Design the hub's half of the folding joint for a spraying drone's long boom; 200 are needed a year. From the middle of its outer face, with x outward, y down and z across, it sits between plates at y ±27 with M4 screws at x -7 and -25, z ±23, and two 5 m6 dowels per plate at x -16, z ±10, while hub walls butt on its sides at z ±27. The boom's knuckle, 37.8 mm wide in y, swings on an upright 10 mm pin at x 10, z -17, must stop dead when open and at 90° toward -z, and brings 176 N m of upward bending at full thrust; a plunger housing (M12 x 1) enters from below at x 44, z -17, a hand clamp screw (M12 x 1.5) from above at x 10, z 17, and the boom's leads run through the middle to a grommet for a 22 mm hole.

The bending reaches the block as a couple between two cheeks. With 8 mm cheeks their centres are 46 mm apart, so each takes 176 N m / 46 mm = 3.8 kN. On a 10 mm pin that is 48 MPa, which suits 6061 without a liner. At this volume I mill it from solid, in four set-ups.

The body is a 54 mm square, 32 mm deep. A 38 mm square pocket from the front leaves 8 mm walls and a 3 mm back, and gives the leads a way through. The plate screws run into the side walls, where there is depth for 9.5 mm of thread.

The lower cheek is long and reaches the plunger; the upper one is short and holds the clamp screw. The front face is the stop at both ends of travel. Between the two contact areas it is relieved 0.5 mm, so the knuckle's round swings clear. Dowel holes are reamed to 4.98 mm with the plates and open into the pocket, so a punch can drive the pins through.

The model, in build123d:

```python
"""Boom block. Its short cheek, on top, takes the clamp screw."""

import math
from build123d import *

PITCH = {3: 0.5, 4: 0.7, 5: 0.8, 6: 1}  # coarse threads
HUB_GAP = 54
BLOCK, BLOCK_L, CHEEK, BLOCK_BACK, BLOCK_HOLE, BLOCK_CORNER, BLOCK_THREAD = HUB_GAP, 32, 8, 3, 22, 8.5, 9.5
BLOCK_SCREWS = [(x, side * 23) for x in (-7, -25) for side in (-1, 1)]
BLOCK_DOWELS = [(-16, side * 10) for side in (-1, 1)]
DOWEL_HOLE = 4.98                 # a stock dowel reamer: the m6 pins are pressed in, as their holes are open at both ends
FACE_RELIEF, FACE_RELIEF_L, FACE_RELIEF_CORNER = 0.5, 24.5, 6.5  # the knuckle's round swings clear of the block's face
KNUCKLE = 10
LOCK_R = BLOCK - 2 * KNUCKLE
PIVOT = (KNUCKLE, -LOCK_R / 2)
LOCK, CLAMP = (PIVOT[0] + LOCK_R, PIVOT[1]), (PIVOT[0], PIVOT[1] + LOCK_R)
CLAMP_THREAD = 12
PIVOT_D = 10
LOCK_THREAD = 12


def rod(d, z0, z1, at=(0, 0), on=Plane.XY):
    """A round feature from z0 to z1, square to a plane."""
    return Solid.make_cylinder(d / 2, abs(z1 - z0), Plane(on.from_local_coords((*at, min(z0, z1))), on.x_dir, on.z_dir))


def revolved(outline, on=Plane.XY):
    """A turned feature from its half section, as (radius, z)."""
    section = Face(Wire.make_polygon([on.from_local_coords((r, 0, z)) for r, z in outline]))
    return Solid.revolve(section, 360, Axis(on.origin, on.z_dir))


def tapped(d, z0, depth, at=(0, 0), on=Plane.XY):
    """A blind thread from z0 (depth below it if negative), with three pitches of core hole under it."""
    core, way = d - PITCH[d], math.copysign(1, depth)
    end, floor = z0 + depth, z0 + depth + way * 3 * PITCH[d]
    outline = [(0, z0), (d / 2, z0), (d / 2, end), (core / 2, end), (core / 2, floor), (0, floor + way * 0.18 * core)]
    return revolved(outline, Plane(on.from_local_coords((*at, 0)), on.x_dir, on.z_dir))


ALONG_X = Plane.YZ                                      # (y, z) on it
ALONG_Y = Plane((0, 0, 0), (0, 0, 1), (0, 1, 0))        # (z, x) on it
CHEEK_L = 2 * KNUCKLE
THROAT = BLOCK - 2 * CHEEK


def cheek_outline(*holes):
    """A cheek in x and z: square at the block's face, and round about its holes."""
    with BuildSketch() as outline:
        Rectangle(KNUCKLE, BLOCK, align=(Align.MIN, Align.CENTER))
        for a, b in zip(holes, holes[1:] + holes[:1]):
            with Locations(((a[0] + b[0]) / 2, (a[1] + b[1]) / 2)):
                SlotCenterToCenter(math.dist(a, b), CHEEK_L, rotation=math.degrees(math.atan2(b[1] - a[1], b[0] - a[0])))
        if len(holes) > 2:
            Polygon(*holes, align=None)
    return outline.sketch


def root_block(screw_plane, dowel_sides):
    """A hollow clevis between the plates. Its face stops the socket, open and folded, and is relieved between the stops; its long cheek carries the lock."""
    with BuildPart() as block:
        Box(BLOCK_L, BLOCK, BLOCK, align=(Align.MAX, Align.CENTER, Align.CENTER))
        extrude(Plane.XZ.offset(THROAT / 2) * cheek_outline(PIVOT, CLAMP), CHEEK, dir=(0, -1, 0))
        extrude(Plane.XZ.offset(-THROAT / 2) * cheek_outline(PIVOT, LOCK, CLAMP), CHEEK, dir=(0, 1, 0))
        with BuildSketch(ALONG_X):
            RectangleRounded(THROAT, THROAT, BLOCK_CORNER)
        extrude(amount=BLOCK_BACK - BLOCK_L, mode=Mode.SUBTRACT)
        with BuildSketch(ALONG_X):
            RectangleRounded(THROAT, FACE_RELIEF_L, FACE_RELIEF_CORNER, align=(Align.CENTER, Align.MAX))
        extrude(amount=-FACE_RELIEF, mode=Mode.SUBTRACT)
        add(rod(BLOCK_HOLE, -BLOCK_L, 0, on=ALONG_X), mode=Mode.SUBTRACT)
        add(rod(PIVOT_D, -BLOCK, BLOCK, PIVOT[::-1], ALONG_Y), mode=Mode.SUBTRACT)
        add(rod(LOCK_THREAD, 0, BLOCK, LOCK[::-1], ALONG_Y), mode=Mode.SUBTRACT)
        add([tapped(4, side * BLOCK / 2, -side * BLOCK_THREAD, at, screw_plane) for at in BLOCK_SCREWS for side in (-1, 1)], mode=Mode.SUBTRACT)
        add([rod(DOWEL_HOLE, 0, side * BLOCK, at, screw_plane) for at in BLOCK_DOWELS for side in dowel_sides], mode=Mode.SUBTRACT)
    return block.part


with BuildPart() as block:
    add(root_block(Plane.XZ, (-1, 1)))
    add(rod(CLAMP_THREAD, -BLOCK, 0, CLAMP[::-1], ALONG_Y), mode=Mode.SUBTRACT)

result = block.part
```
